A turntable sits on a shelf, but the micrometer that turns it lies lower, beside the shelf. A lever has to bring the table's motion down to it.

Origin: the pivot axis at the shelf's underside; x right, y rear, z up.

1. Table: side face at x = 30, from z = 12.4 to 19, with M2 threads at y = −20.5 and −16, z = 15.8.
2. Contact: the tip of a ball-pointed M3 screw, 8 mm long under its head, at (40.9, −16.7, 5.5). It points to the rear, 27° outward.
3. Shelf: fixed, side face at x = 30, up to z = 12 and from y = −23 to 23. The lever swings ±4° past it.
4. The micrometer's holder begins 5.3 mm beyond the tip.
5. Force at the tip: 10 N, always the same way.
6. One per machine, 60 a year, in a laboratory.

The lever hangs from the table's side and reaches down past a shelf that does not move. Milled from aluminium 6061-T6, it is one solid piece: an upper tab 5 mm thick on two M2 screws, and a lower arm that carries the contact screw.

Below the table the inner face is cut back by 2 mm. At 4° the arm's front corner comes 1.55 mm closer to the shelf, so about 0.45 mm remains. The cut leaves a neck 3 × 11 mm. Across its thin side the contact force has a 4.5 N part; 4.5 N × 6.9 mm over 16.5 mm³ is 2 MPa.

The arm is turned by 27°, so the M3 thread runs square through it. It is 7.3 mm thick there, which threads nearly the whole screw. Only 0.7 mm of the ball point stands out, and the rest of the gap to the holder stays free for the swing.

CAD program (FreeCAD, mm):

```python
"""Yaw lever right."""

import FreeCAD as App
import Part
from FreeCAD import Vector
from math import cos, radians, sin, tan

CLEAR = {2: 2.4, 2.5: 2.9, 3: 3.4, 4: 4.5, 6: 6.6}
SLIDE = 60
HALF = SLIDE / 2
TILT_GAP = 0.4
SPINDLE_REACH = 15.3
SHELF_W = 46
SHELF_T = 12
YAW_Z = SHELF_T + TILT_GAP
YAW_TOP = 19
YAW_ANGLE = 27
YAW_ARM = 44
YAW_LINE_Z = 5.5
GRIP_AT = 19
GRIP_H = 11
LEVER_T, LEVER_BACK, LEVER_RELIEF, LEVER_FACE, ANVIL_L = 5, -12, 2, 3, 8
LEVER_SCREW_Y, LEVER_SCREW_Z = (-20.5, -16), 15.8
NX = Vector(-1, 0, 0)


def turned(x, y, angle):
    a = radians(angle)
    return x * cos(a) - y * sin(a), x * sin(a) + y * cos(a)


def block(xs, ys, zs):
    """A block between limits."""
    return Part.makeBox(xs[1] - xs[0], ys[1] - ys[0], zs[1] - zs[0], Vector(xs[0], ys[0], zs[0]))


def about(size, middle=0):
    return middle - size / 2, middle + size / 2


def drilled(shape, points, way, d, depth):
    return shape.cut([Part.makeCylinder(d / 2, depth, Vector(*p), way) for p in points])


def prism(corners, zs):
    """An outline between two heights."""
    points = [Vector(x, y, zs[0]) for x, y in corners]
    outline = Part.Face(Part.makePolygon(points + points[:1]))
    return outline.extrude(Vector(0, 0, zs[1] - zs[0]))


def yaw_line(x, t):
    """The point at x on a line that stands square to the yaw micrometer, t along it."""
    return x, t / cos(radians(YAW_ANGLE)) - x * tan(radians(YAW_ANGLE))


def yaw_point(arm, t):
    return turned(arm, t, -YAW_ANGLE)


YAW_WAY = Vector(*yaw_point(0, 1), 0)
ANVIL_AT = GRIP_AT - SPINDLE_REACH - ANVIL_L

out, end = HALF + LEVER_T, YAW_ARM + 5
part = prism([(HALF + LEVER_RELIEF, LEVER_BACK), yaw_line(HALF + LEVER_RELIEF, ANVIL_AT), yaw_point(end, ANVIL_AT), yaw_point(end, LEVER_FACE),
              yaw_line(out + 2, LEVER_FACE), (out, LEVER_BACK)], (0, GRIP_H))
part = part.fuse(block((HALF, out), (-SHELF_W / 2, LEVER_BACK), (GRIP_H, YAW_TOP)))
part = part.cut(block((0, HALF + LEVER_RELIEF), about(SLIDE), (0, YAW_Z)))  # swings clear of the shelf
part = drilled(part, [(*yaw_point(YAW_ARM, ANVIL_AT), YAW_LINE_Z)], YAW_WAY, 3, LEVER_FACE - ANVIL_AT)
part = drilled(part, [(out, y, LEVER_SCREW_Z) for y in LEVER_SCREW_Y], NX, CLEAR[2], LEVER_T)

result = part.removeSplitter()
Part.show(result)
```
